Test crews connect two single-core cables to a 400 V load bank and clamp them below the lugs. This part is the loose front half of the clamp. The datum is the middle of the fixed bar's flat front face.

- The bar is 160 long and 40 high. The cables lie upright against it at x ±45.
- Both cables are of one size, anything from 20 to 29 thick, with soft jackets that must not be cut.
- Two M6 screws enter the bar at x ±10, each tightened to 2 N·m. Their heads are 6 high.
- Each cable must hold against a tug of 500 N.
- The closed hatch is 73 in front of the bar, and a guard begins 45 above the datum.
- The part should not conduct, as it sits close to the live terminals.
- With no cables in place it is screwed down on the bar, so it isn't lost.
- Quantity: 60 a year.

One shape has to grip every cable from 20 to 29, so each cable gets a 90° vee, 22 deep. A cable of 20 touches the flanks with the cleat still 10 × 2.41 − 22 = 2 off the bar; one of 29 holds it 13 off. The vees' roots are rounded to 8, less than the smallest cable's radius, so the flanks do the gripping.

Each screw presses with about 2 / (0.2 × 0.006) = 1670 N. Bar and flanks together then bear on a cable with some 4000 N, and friction of 0.2 would hold 800 N. That is still to be tested.

Acetal insulates and is kind to the jackets, but each flank presses on a jacket with some 1180 N. In a tug, square edges could cut a soft jacket there, so the vees' edges are rounded to 2 on both faces of the plate. The cleat is milled from 20 mm plate, which is turned over to round the edges on its second face, and two 6.6 holes are drilled through its edge; a mould would not pay at 60 a year.

It is 44 thick. Bending at a screw hole is 1670 × 35 / (13.4 × 44² / 6) = 14 MPa, well within acetal's strength. On the thickest cables 13 + 44 + 6 = 63 still clears the hatch.

The part in CadQuery (millimetres):

```python
"""Cable cleat. Its two vees press the load cables onto the cleat bar, y = 0; with no cables it is screwed right down."""

import cadquery as cq


def both(v):
    return [-v, v]


def grid(us, vs):
    return [(u, v) for v in vs for u in us]


CLEAR = {3: 3.4, 4: 4.5, 5: 5.5, 6: 6.6, 8: 9, 10: 11, 12: 13.5}
POLE_XS = both(45)
CLEAT_L = 160
CLEAT_W = 20
CLEAT_H = 44
CLEAT_VEE = 22
CLEAT_EDGE = 2  # rounds the vees' edges, which could cut a soft jacket
CLEAT_SCREWS = grid(both(10), [0])

vees = [corner for x in POLE_XS for corner in ((x - CLEAT_VEE, 0), (x, CLEAT_VEE), (x + CLEAT_VEE, 0))]
cleat = (
    cq.Workplane("XY")
    .polyline([(-CLEAT_L / 2, 0), *vees, (CLEAT_L / 2, 0), (CLEAT_L / 2, CLEAT_H), (-CLEAT_L / 2, CLEAT_H)])
    .close()
    .extrude(CLEAT_W / 2, both=True)
    .edges("|Z and (not <Y)")
    .fillet(8)
    .edges("|(1,1,0) or |(1,-1,0)")  # the flanks' edges on both faces; the rounding runs on round the roots
    .fillet(CLEAT_EDGE)
)
screws = cq.Workplane("XZ").pushPoints(CLEAT_SCREWS).circle(CLEAR[6] / 2).extrude(-CLEAT_H)

result = cleat.cut(screws)
```
